At the rear of a harrow two upright plates, 52 mm apart, form the head on which a seed drill hangs. Design that plate; 600 a year.

Take the bolt of the tie that leads forward to the mast as the datum: M20. Then:
- the drill's top link, on an M24 bolt, 284 mm back and 5 mm up; when the drill is hung closer to the harrow, the bolt goes 227 or 160 mm back at the same height
- the pin of the two carrying chains, 24 mm, 217 mm back and 60 mm down
- the support leg, a tube welded to the outer face; its end covers 100 × 100 mm, centred 82 mm back and 80 mm down

With a full drill lifted, each plate takes 8 kN down and 5 kN back from the chains, and half of a 10 kN rearward pull from the top link. Double this for road bumps. The top link must be able to swing up and forward between the plates.

The plate is a long beam over the leg. It runs about 355 mm, from just ahead of the tie bolt to 38 mm behind the top link's bolt. A tab hangs down where the leg arrives, 8 mm wider than the tube on each side, so that the weld has a ledge.

I use 12 mm S355. The chain pin bears on it with 9,500 / (24 × 12) = 33 MPa. Behind the leg the plate is 125 mm high, and the chains' 8 kN on an 85 mm overhang bends it with 680,000 / 31,250 = 22 MPa. Doubled on the road, that is still small.

The holes have 0.5 mm of play: 20.5 mm for the tie bolt, 24.5 mm for link and chain pin. Two more 24.5 mm holes lie in line with the link's, 160 and 227 mm behind the tie bolt. The plate is flat and has no hand, so one laser-cut shape serves both sides.

The part in FreeCAD (millimetres):

```python
"""Head cheek.

Drawn in the harrow's coordinates, y forward and z up: the datum, the tie bolt in this plate, is TIE_BOLTS[1] at y = -308, z = 1275.
"""

import FreeCAD as App
import Part
from FreeCAD import Vector

CHEEK_T = 12
LEG_Y = -390
TIE_BOLTS = ((276, 1212), (-308, 1275))
LINK_AT = (-592, 1280)
CHAIN_AT = (-525, 1215)
CHAIN_PIN_D = 24


def outline(*corners):
    """Extrudes a polygon to the cheek's thickness; a corner (y, z, r) is rounded."""
    points = [Vector(0, c[0], c[1]) for c in corners]
    plate = Part.Face(Part.makePolygon(points + points[:1])).extrude(Vector(CHEEK_T, 0, 0))
    for y, z, r in (c for c in corners if len(c) == 3):
        corner = Vector(CHEEK_T / 2, y, z)
        edge = min(plate.Edges, key=lambda e: e.CenterOfMass.distanceToPoint(corner))
        plate = plate.makeFillet(r, [edge])
    return plate


cheek = outline((-275, 1205, 6), (-275, 1312, 6), (-612, 1318), (-630, 1300), (-630, 1190, 12), (LEG_Y - 58, 1190), (LEG_Y - 58, 1138, 5), (LEG_Y + 58, 1138, 5), (LEG_Y + 58, 1205))

for (y, z), d in (
    (TIE_BOLTS[1], 20.5),
    (LINK_AT, 24.5),
    ((-468, LINK_AT[1]), 24.5),
    ((-535, LINK_AT[1]), 24.5),
    (CHAIN_AT, CHAIN_PIN_D + 0.5),
):
    cheek = cheek.cut(Part.makeCylinder(d / 2, CHEEK_T + 2, Vector(-1, y, z), Vector(1, 0, 0)))

result = cheek
Part.show(result)
```
